This is the main body of a three-jaw air gripper: cylinder below, jaw guides above. Heights are from its rear rim.

- Rear cover: Ø44.4, spigot Ø32.9 x 4 with an O-ring for a Ø33 bore, three M3 screws at radius 19.3 (60°, 180°, 300°).
- Piston: Ø31.8 with a seal for a Ø32 bore, pushed in from the rear. Its front boss stops at 30.5. With the piston down, its seal starts at 11.
- Stem: Ø7.94, on the axis, needs guiding and sealing.
- Three jaws, 14.42 wide and 18.44 high, slide radially at 0°, 120° and 240°, soles at 48.7.
- A flat plate on top, at 67.2, closes the guides. Six M2.5 screws: 15.4 along each jaw, 10.6 to either side.
- Two M5 hose fittings at 0°, heights 6.5 and 27.5.

It sees 7 bar. Gripping presses each jaw's outer end down with about 500 N. Clean, dry air; 200 a year.

Cylinder, stem bore and jaw guides have to share one axis, so I make them in one piece of 6061-T6 bar, Ø44.4 x 67.2. Bore and stem hole are turned in one chucking. Hard anodising, 25 µm, gives the ways and the bore a wearing surface.

The bore is Ø32, but Ø33 for the first 9.3 mm. The piston's seal thus passes the lower port without touching its edge. The 18 mm long stem bore guides the stem and holds an O-ring with about 15% squeeze.

The ways are 14.5 x 18.5 and open at the top, so the jaws go in from above. Their outer rims are chamfered where the jaws press down. Three notches between the jaws, 9.8 wide, take out about 20 g and leave 2 mm beside each way. A flat, 33 high, lies under the jaw at 240° and leaves 1.1 mm of wall at the wide bore.

The model, in CadQuery:

```python
"""Gripper body. Cylinder below, three jaw ways above."""

from math import cos, radians, sin
import cadquery as cq

PITCH = {2.5: 0.45, 3: 0.5, 4: 0.7, 5: 0.8, 6: 1.0}  # ISO metric coarse
THIRDS = (0, 120, 240)
EDGE, BREAK = 0.5, 0.3  # lead-in chamfers, and broken edges
RING_GROOVE_W = 2  # for O-rings of 1.5 cord
LEAD_L = 1.2
PORT, SPOT_D, SPOT_DEPTH = 5, 9, 0.5
FRONT = 240  # the jaw that has the flat under it
BODY_D = 44.4
BODY_H = 67.2
BORE_D, BORE_H = 32, 30.5
ENTRY_D, ENTRY_H = 33, 9.3  # wider than the piston's seal until past the closing port
NOTCH_W, NOTCH_ROOT_R, NOTCH_DEPTH = 9.8, 11.5, 29.4
FLAT_R, FLAT_H = 17.6, 33
GRIP_PORTS = (6.5, 27.5)  # above the body's rear face
WAY_W, WAY_H, WAY_LEAD_IN, RIM_ARC = 14.5, 18.5, 0.4, 26  # the floor's rim is chamfered over this arc
STEM_D = 8
STEM_GROOVE_D = 10.5
STEM_GROOVE_DOWN = 22.5
COVER_SCREW, COVER_SCREW_X, COVER_SCREW_Y = 2.5, 15.4, 10.6
COVER_THREAD = 6.6
COVER_DRILLED = 8
REAR_SCREW = 3
REAR_SCREW_R = 19.3
REAR_THREAD = 8.2
REAR_DRILLED = 9.5
BETWEEN_JAWS = (60, 180, 300)


def polar(r, angle):
    return r * cos(radians(angle)), r * sin(radians(angle))


def around(r, angles):
    return [polar(r, a) for a in angles]


def cover_holes():
    points = []
    for c, s in around(1, THIRDS):
        for y in (-COVER_SCREW_Y, COVER_SCREW_Y):
            points.append((COVER_SCREW_X * c - y * s, COVER_SCREW_X * s + y * c))
    return points


def revolved(points, arc=360):
    """A section in radius and height, revolved about z."""
    return cq.Workplane("XZ").polyline(points).close().revolve(arc, (0, 0, 0), (0, 1, 0))


def facing(angle, r, z):
    """The plane at radius r that looks outward, with its x upward."""
    return cq.Plane(origin=(*polar(r, angle), z), xDir=(0, 0, 1), normal=(*polar(1, angle), 0))


def underside(z):
    return cq.Plane(origin=(0, 0, z), xDir=(1, 0, 0), normal=(0, 0, -1))


def tapped_holes(part, plane, points, d, thread, drilled):
    return (
        part.copyWorkplane(cq.Workplane(plane))
        .pushPoints(points)
        .hole(d, thread)
        .pushPoints(points)
        .hole(d - PITCH[d], drilled)
    )


def air_ports(part, angle, outside_r, heights, wall):
    plane = facing(angle, outside_r - SPOT_DEPTH, 0)
    points = [(z, 0) for z in heights]
    spots = cq.Workplane(plane).pushPoints(points).circle(SPOT_D / 2).extrude(2)
    return part.cut(spots).copyWorkplane(cq.Workplane(plane)).pushPoints(points).hole(PORT, wall)


def notches(z):
    """The three notches between the jaws; the top plate has the same."""
    return (
        cq.Workplane("XY", origin=(0, 0, z))
        .polarArray(NOTCH_ROOT_R + BODY_D / 4, BETWEEN_JAWS[0], 360, 3)
        .slot2D(BODY_D / 2, NOTCH_W)
        .extrude(-NOTCH_DEPTH)
    )


CYLINDER_BORE = [(ENTRY_D / 2 + 0.4, 0), (ENTRY_D / 2, 0.8), (ENTRY_D / 2, ENTRY_H), (BORE_D / 2, ENTRY_H + LEAD_L), (BORE_D / 2, BORE_H)]
BODY_RIM = [(BODY_D / 2 - BREAK, BODY_H), (BODY_D / 2, BODY_H - BREAK)]


def groove(inner_d, outer_d, middle, width):
    return revolved([(inner_d / 2, middle - width / 2), (outer_d / 2, middle - width / 2), (outer_d / 2, middle + width / 2), (inner_d / 2, middle + width / 2)])


body = revolved([*BODY_RIM, (BODY_D / 2, 0), *CYLINDER_BORE, (STEM_D / 2, BORE_H), (STEM_D / 2, BODY_H)])
body = body.cut(groove(STEM_D - 1, STEM_GROOVE_D, BODY_H - STEM_GROOVE_DOWN, RING_GROOVE_W))
body = body.cut(notches(BODY_H))

way = cq.Workplane("XY", origin=(0, 0, BODY_H - WAY_H)).box(BODY_D, WAY_W, WAY_H, centered=(False, True, False))
for angle in THIRDS:
    body = body.cut(way.rotate((0, 0, 0), (0, 0, 1), angle))
body = body.faces(">Z").edges("%LINE").filter(lambda e: e.Length() > BODY_D / 3).chamfer(WAY_LEAD_IN)

rim = revolved([(r, z - WAY_H) for r, z in [*BODY_RIM, (BODY_D / 2, BODY_H)]], RIM_ARC)
for angle in THIRDS:
    body = body.cut(rim.rotate((0, 0, 0), (0, 0, 1), angle - RIM_ARC / 2))

body = (
    body.copyWorkplane(cq.Workplane("XY", origin=(0, 0, BODY_H - WAY_H)))
    .pushPoints([(0, 0)])
    .cskHole(STEM_D, STEM_D + 2 * EDGE, 90, depth=1)
)
body = body.cut(
    cq.Workplane(facing(FRONT, FLAT_R, FLAT_H / 2)).box(FLAT_H, BODY_D, BODY_D, centered=(True, True, False))
)
body = tapped_holes(body, cq.Plane.XY(origin=(0, 0, BODY_H)), cover_holes(), COVER_SCREW, COVER_THREAD, COVER_DRILLED)
body = tapped_holes(body, underside(0), around(REAR_SCREW_R, BETWEEN_JAWS), REAR_SCREW, REAR_THREAD, REAR_DRILLED)
body = air_ports(body, 0, BODY_D / 2, GRIP_PORTS, (BODY_D - BORE_D) / 2)

result = body
```
